- Job: carries one corner of a motion platform's base and keeps it 75 mm off the floor, so that forks can enter beside it.
- Above it lies a steel rail, 100 mm wide. Datum: the rail's outer end and centreline.
- Two floor anchors pass through, each in an upright steel sleeve of 30 mm outside diameter. They stand 75 and 375 mm from the datum end, 15 mm off the centreline toward the inside of the base.
- The fork opening must begin within 470 mm of the datum end.
- Load: 6 kN downward, when the loaded machine (1,070 kg) rocks on two opposite corners and its load has moved toward one of them. The sleeves take the anchors' pull.
- Stands outdoors on wet paving.
- A 3 mm steel cap with a 5 mm vent and drain hole is welded into each end. The hole's lower edge is 5 mm above the tube's floor.
- 80 a year.

The foot is a spacer of fixed height with two holes, so a length of box tube does the job: 100 x 75 x 3 mm in S235, sawn to 450 mm and drilled. Its width matches the rail, which gives a straight weld along both sides, and its 75 mm height is the fork clearance.

Stress doesn't set the wall. 6,000 N on two walls of 3 x 450 mm is about 2 MPa.

The length puts 75 mm of tube beyond each anchor's axis and still ends 20 mm short of the limit for the fork opening. The holes are 30.25 mm, so the 30 mm sleeves slip through both walls and can be welded in. They sit 15 mm off the middle, where the anchors are. Paint after welding protects the outside. It doesn't reach the inside, which stays bare steel: the end caps keep most splashes out, and their holes vent it, but up to 5 mm of water can stand below them. So cavity wax must be sprayed in through these holes after painting, and the holes left open.

CAD program (CadQuery, mm):

```python
"""Corner foot. The origin is the tube's centre: the datum end lies 225 mm from it along X, the inside of the base is toward +Y, and Z is up."""

import cadquery as cq

SIDES = (-1, 1)
BASE_D = 2000
RAIL_W, RAIL_H, TUBE_WALL, TUBE_R = 100, 75, 3, 6
CORNER_FOOT_L = 450
ANCHOR_SPAN = 300
ANCHOR_Y = 935
SLEEVE_HOLE = 30.25
ANCHOR_OFF = BASE_D / 2 - RAIL_W / 2 - ANCHOR_Y


def box_tube(w, h, length):
    outer = cq.Workplane("XY").box(length, w, h).edges("|X").fillet(TUBE_R)
    inner = (
        cq.Workplane("XY")
        .box(length, w - 2 * TUBE_WALL, h - 2 * TUBE_WALL)
        .edges("|X")
        .fillet(TUBE_R - TUBE_WALL)
    )
    return outer.cut(inner)


foot = (
    box_tube(RAIL_W, RAIL_H, CORNER_FOOT_L)
    .copyWorkplane(cq.Workplane("XY", origin=(0, 0, RAIL_H / 2)))
    .pushPoints([(side * ANCHOR_SPAN / 2, ANCHOR_OFF) for side in SIDES])
    .hole(SLEEVE_HOLE)
)

result = foot
```
